Sponsors' banners hang on the sides of our indoor helium airship and are changed by hand. Please design the strip on the hull that holds them. Five places on each side lie in a row, 258 mm from centre to centre along the hull; this strip serves the rear three on each side. The hull's cross curve there has a radius of about 850 mm, and its skin is a thin, elastic, weldable fabric that must be free to stretch between the strips. A welded seam tape runs alongside, its edge 100 mm from the row's centre line. A banner weighs up to 100 g and has hook tape on its back. Every gram counts. We need 180 strips a year.

The banner brings the hooks, so the hull carries the loops: a soft cloth that won't scratch the skin when the banner is off. A coated back lets it weld straight to the hull, with no glue layer.

One long band would stop the skin from stretching, so each place gets its own strip, 240 mm long. At the 258 mm pitch that leaves 18 mm of free skin between neighbours.

The strip is 85 mm wide, so its edge stays 57 mm from the seam tape. Five strips hold 100 g, or 0.2 N each, over 204 cm²; the load is tiny, and the area is there to keep the banner flat.

It is a plain rectangle, 0.5 mm thick, cut flat from the roll. It bends round the 850 mm curve by itself.

The model, in OpenSCAD:

```openscad
// Banner tape.

$fn = 1440;

PATCH_T = 0.5;
BELLY_HOOP = 850;
BANNER_L = 240;
BANNER_W = 85;

// The hull's cross curve under a small piece that lies at the origin: a ring of that wall.
module hoop(radius, wall) {
    translate([0, -radius])
        difference() {
            circle(radius + wall);
            circle(radius);
        }
}

rotate([90, 0, 90])
    linear_extrude(BANNER_L, center = true)
        intersection() {
            hoop(BELLY_HOOP, PATCH_T);
            square([BANNER_W, BELLY_HOOP], center = true);
        }
```
